A resolver's rotor sits on the tail of a motor shaft and has to be held there endwise, at up to 3,000 rpm. Design the washer that clamps it under one M4 screw.

Measure from the rotor's rear end face. The rotor is 22 across with a 12 mm bore, its edges chamfered by 0.5. The shaft ends 0.5 below that face and has an M4 thread in its middle. A key takes the torque, so the washer only pushes.

A fixed cast rim starts 3 mm behind the face, with its nearest edge 10 mm from the axis, and a fixed roof lies 4.5 mm behind the face. Washer and screw turn beside them and must not touch. 6,000 a year.

Only 4.5 mm lie between the rotor and the roof, so a 4 mm cap head on top of a washer would hit it. The head has to sink in. I make the washer 3 mm thick and countersink it for an M4: the cone is 2.2 deep, 0.8 of straight hole remains, and the head ends flush, 1.5 short of the roof.

The outside is 17 mm. The washer bears on the rotor from 13 to 16.4 across, a ring 1.7 wide, and keeps 1.5 from the cast rim's edge. Because the shaft stops 0.5 short, the screw's force goes into the rotor.

A standard flat washer is too thin for the countersink. This one is turned, drilled and countersunk from free-cutting bar in one go, parted off, faced on the other side and zinc plated. The rims have 0.3 chamfers.

The model, in FreeCAD:

```python
"""End washer."""

import FreeCAD as App
import Part
from FreeCAD import Vector

CLEAR = {3: 3.4, 4: 4.5, 5: 5.5, 8: 9}  # ISO 273, medium
END_WASHER_D = 17
END_WASHER_T = 3
SINK_D = {4: 8.96, 5: 11.2}  # ISO 10642


def section(points):
    """Half a section through the axis, from (radius, z)."""
    corners = [Vector(r, 0, z) for r, z in points]
    return Part.Face(Part.makePolygon(corners + corners[:1]))


def step(d, z, way, lead=0.5, long=0.5):
    """The chamfered start of a diameter at z."""
    return [(d / 2 - lead, z), (d / 2, z + way * long)]


END_WASHER_EDGE = 0.3

bore, sink = CLEAR[4] / 2, SINK_D[4] / 2
rim = [*step(END_WASHER_D, 0, 1, END_WASHER_EDGE, END_WASHER_EDGE), *step(END_WASHER_D, END_WASHER_T, -1, END_WASHER_EDGE, END_WASHER_EDGE)[::-1]]
washer = section([(bore, 0), *rim, (sink, END_WASHER_T), (bore, END_WASHER_T - sink + bore)]).revolve(Vector(0, 0, 0), Vector(0, 0, 1), 360)

result = washer
Part.show(result)
```
